One lid has to close all six gearboxes of a toy robot, so we need 360,000 a year. It is also the outer bearing of the output gear.

Datum: the output axis, with z 0 on the case's rim and positive outward.

- Output: a 7.0 mm journal passes through. In the worst box, 0.3 N m acts on a 9 mm pitch radius.
- Gear pin: 2 mm, at (10.4, 6) in five boxes and (10.4, -6) in the sixth. It ends up to z 1.4.
- Case rim: follows circles of 11.4 mm radius round the axis and both pin places, and of 3.7 mm round (22.7, 0) and (-13.9, 0).
- Screws: 2.3 x 7 tapping, at those last two places, coming up from the case. Their heads bear at z -7.2. The case has sockets there, 4.5 mm narrowing to 4.4, 5 deep.
- A rotating part passes at z 1.7, and in two boxes sliding pieces rub on the lid.

It runs greased.

The lid is a bearing first and a cover second. Greased PA6 runs well as a plain bore and takes tapping screws, so it is moulded in that and needs no bush.

The worst tooth force is 0.3 N m / 9 mm = 33 N. Even if the lid took all of it, a 7 mm journal in a 1.4 mm plate sees 33/(7 x 1.4) = 3.4 MPa. The plate is therefore 1.4 mm thick, which leaves 0.3 mm under the rotating part. The bore is 7.2 mm.

There are two 2.05 mm pin holes, mirrored about the middle, so the same lid fits boxes of either hand.

Two bosses, 5 mm long, reach down into the case's sockets. They locate the lid and give the screws 4.8 mm of thread, just over two diameters. The pilots are blind and leave the top face unbroken and flat for the pieces that rub on it.

The model, in FreeCAD:

```python
"""Gear lid."""

import math
import FreeCAD as App
import Part
from FreeCAD import Vector


def polar(r, angle):
    return r * math.cos(math.radians(angle)), r * math.sin(math.radians(angle))


PIN_DRAFT = 0.6  # on bosses
PILOT_D = 1.9
BOSS_D = 4.2
FINE = 0.5
PINION_Z = 10
WHEEL_Z = 38
CENTRES = FINE * (PINION_Z + WHEEL_Z) / 2
GEAR_PIN_D = 2
CASE_WALL = 1.2
CASE_ROOM_R = 10.2
LID_T = 1.4
CASE_EARS = [(22.7, 0), (-13.9, 0)]
EAR_R = 3.7
LID_BOSS_H = 5
OUTPUT_D = 7


def rod(d, a, b, draft, at):
    """A round along z from a to b: d across at a, narrowing by the draft."""
    h = abs(b - a)
    return Part.makeCone(d / 2, d / 2 - h * math.tan(math.radians(draft)), h, Vector(*at, a), Vector(0, 0, b - a))


def hull(circles, z):
    """A belt at height z drawn round circles (u, v, radius), given anticlockwise."""
    sides = []
    for (u0, v0, r0), (u1, v1, r1) in zip(circles, circles[1:] + circles[:1]):
        sides.append(math.atan2(v1 - v0, u1 - u0) - math.acos((r0 - r1) / math.hypot(u1 - u0, v1 - v0)))
    arcs = []
    for k, (u, v, r) in enumerate(circles):
        half_turn = (sides[k] - sides[k - 1]) % math.tau / 2
        angles = (sides[k] - 2 * half_turn, sides[k] - half_turn, sides[k])
        arcs.append([Vector(u + r * math.cos(a), v + r * math.sin(a), z) for a in angles])
    edges = []
    for arc, after in zip(arcs, arcs[1:] + arcs[:1]):
        edges.append(Part.Arc(*arc).toShape())
        edges.append(Part.LineSegment(arc[-1], after[0]).toShape())
    return Part.Wire(edges)


def lay_pin(hand=1):
    return polar(CENTRES, 30 * hand)


def case_outline(z, grow=0.0):
    r = CASE_ROOM_R + CASE_WALL + grow
    return hull([(*CASE_EARS[0], EAR_R + grow), (*lay_pin(), r), (0, 0, r), (*CASE_EARS[1], EAR_R + grow), (0, 0, r), (*lay_pin(-1), r)], z)


def make_gear_lid():
    top_grow = 0.1 - LID_T * math.tan(math.radians(2))
    lid = Part.makeLoft([case_outline(0, 0.1), case_outline(LID_T, top_grow)], True, True)
    lid = lid.multiFuse([rod(BOSS_D + 0.1, 0, -LID_BOSS_H, PIN_DRAFT, p) for p in CASE_EARS])
    holes = [rod(PILOT_D, -LID_BOSS_H, 0.4, PIN_DRAFT, p) for p in CASE_EARS]
    holes.append(Part.makeCylinder(OUTPUT_D / 2 + 0.1, LID_T + 2, Vector(0, 0, -1)))
    for p in (lay_pin(), lay_pin(-1)):
        holes.append(Part.makeCylinder(GEAR_PIN_D / 2 + 0.025, LID_T + 2, Vector(*p, -1)))
    return lid.cut(holes)


result = make_gear_lid()
Part.show(result)
```
